Under a field robot's floor, a bicycle battery slides in from the left. Design what carries it. x is from the robot's middle, left positive; y from the pack's centreline, rear positive; z from the pack's underside.

- Pack: 3 kg, 144 mm wide (130 above z = 48), 65 high, from x = -130 to 228 when home.
- Lock barrel: 20 mm across, 3 mm proud of the front flank at x = 168, z = 26. It slides in with the pack.
- Lock bolt: 8 mm, at x = 168, y = -45; drops 4.5 mm below the pack.
- Contact block: 24 x 80 mm foot centred on x = -142, with M4 threads from below at y = ±28.
- Above: an aluminium deck at z = 67, with lips down to z = 45 whose inner faces are at y = ±74.5.
- Behind the rear lip no tool gets in between x = -175 and 10.
- The pack's underside is 110 mm over the ground; keep 90 mm clear.
- Wet grass and mud.

One sheet can carry the pack, guide it and hold the contact block, so this is a trough of 2 mm 5052, laser cut, folded on three sides and powder coated. The left end stays open for the pack and lets water out. The side walls stand outside to outside at 149 mm, which fits the deck's lips and leaves the pack 0.5 mm each side.

The walls are 63 mm high overall and overlap the lips. Six 4.1 mm holes take blind rivets, three a side, at z = 53, where the pack is narrower and clears their tails. The rear ones are at x = -216, 50 and 190, where a riveter gets in.

The lock barrel stands further out than the 0.5 mm gap, so the front wall has a 28 mm high window that runs out through the open end. A 9 mm hole in the floor catches the lock bolt, and two 4.5 mm holes take the contact block's screws.

The part in FreeCAD (millimetres):

```python
"""Battery tray. z = 0 is its own underside, 2 mm below the pack's; TRAY_Z, TRAY_RIVET_Z and KEY_Z are heights over the ground."""

import FreeCAD as App
import Part
from FreeCAD import Vector

THIN = 2
CLEAR = {3: 3.4, 4: 4.5, 5: 5.5, 6: 6.6, 8: 9}  # clearance holes, ISO 273
RIVET_HOLE = 4.1
DECK_FRONT = -352
DECK_REAR = -203
TRAY_HALF, TRAY_Z, TRAY_H = 232, 108, 63
TRAY_W = DECK_REAR - DECK_FRONT
TRAY_RIVETS, TRAY_RIVET_Z = {1: (-216, 50, 190), -1: (-190, -30, 130)}, 163  # rear and front; the rear ones keep out of x = -175 to 10, where no riveter gets in
KEY_X, KEY_Z, KEY_WINDOW = 168, 136, 28
BATTERY_X = -130
LOCK_D = 8
LOCK_Y = -45
SOCKET_L = 24
SOCKET_SCREWS = (-28, 28)
SOCKET_X = BATTERY_X - SOCKET_L / 2


def flange(x, y, angle, length, height, t):
    """A wall with its bend, from (x, y) along angle, with the tray to its left; the inner radius is t."""
    back = 2 * t
    mid = 0.5 ** 0.5
    section = Part.Wire([
        Part.LineSegment(Vector(0, 0, height), Vector(0, 0, back)).toShape(),
        Part.Arc(Vector(0, 0, back), Vector(0, back - 2 * t * mid, back - 2 * t * mid), Vector(0, back, 0)).toShape(),
        Part.LineSegment(Vector(0, back, 0), Vector(0, back, t)).toShape(),
        Part.Arc(Vector(0, back, t), Vector(0, back - t * mid, back - t * mid), Vector(0, t, back)).toShape(),
        Part.LineSegment(Vector(0, t, back), Vector(0, t, height)).toShape(),
        Part.LineSegment(Vector(0, t, height), Vector(0, 0, height)).toShape(),
    ])
    wall = Part.Face(section).extrude(Vector(length, 0, 0))
    corners = [e for e in wall.Edges if e.CenterOfMass.z > height - 0.01 and e.Length < t + 0.01]
    wall = wall.makeFillet(t, corners)
    place = App.Placement(Vector(x, y, 0), App.Rotation(Vector(0, 0, 1), angle))
    return wall.transformed(place.toMatrix())


def hole(x, y, z, d, t, direction):
    """A hole through the wall that starts at (x, y, z)."""
    return Part.makeCylinder(d / 2, t + 0.2, Vector(x, y, z) - direction * 0.1, direction)


half = TRAY_W / 2
bend = 2 * THIN
floor = Part.makeBox(2 * TRAY_HALF - bend, TRAY_W - 2 * bend, THIN, Vector(-TRAY_HALF + bend, -half + bend, 0))
side = flange(-TRAY_HALF, half - 5, -90, TRAY_W - 10, TRAY_H, THIN)
rear = flange(TRAY_HALF, half, 180, 2 * TRAY_HALF - 5, TRAY_H, THIN)
front = flange(-TRAY_HALF + 5, -half, 0, 2 * TRAY_HALF - 5, TRAY_H, THIN)
tray = floor.multiFuse([side, rear, front]).removeSplitter()

cuts = []
for end, wall_y in ((-1, -half), (1, half - THIN)):
    cuts += [hole(x, wall_y, TRAY_RIVET_Z - TRAY_Z, RIVET_HOLE, THIN, Vector(0, 1, 0)) for x in TRAY_RIVETS[end]]

# the key's window
window_y, window_z, window_r = -half - 0.1, KEY_Z - TRAY_Z, KEY_WINDOW / 2
window_end = TRAY_HALF + KEY_WINDOW
low, high = window_z - window_r, window_z + window_r
window = Part.Wire([
    Part.Arc(Vector(KEY_X, window_y, high), Vector(KEY_X - window_r, window_y, window_z), Vector(KEY_X, window_y, low)).toShape(),
    Part.LineSegment(Vector(KEY_X, window_y, low), Vector(window_end, window_y, low)).toShape(),
    Part.LineSegment(Vector(window_end, window_y, low), Vector(window_end, window_y, high)).toShape(),
    Part.LineSegment(Vector(window_end, window_y, high), Vector(KEY_X, window_y, high)).toShape(),
])
cuts.append(Part.Face(window).extrude(Vector(0, THIN + 0.2, 0)))

cuts += [hole(SOCKET_X, y, 0, CLEAR[4], THIN, Vector(0, 0, 1)) for y in SOCKET_SCREWS]
cuts.append(hole(KEY_X, LOCK_Y, 0, LOCK_D + 1, THIN, Vector(0, 0, 1)))

result = tray.cut(cuts)
Part.show(result)
```
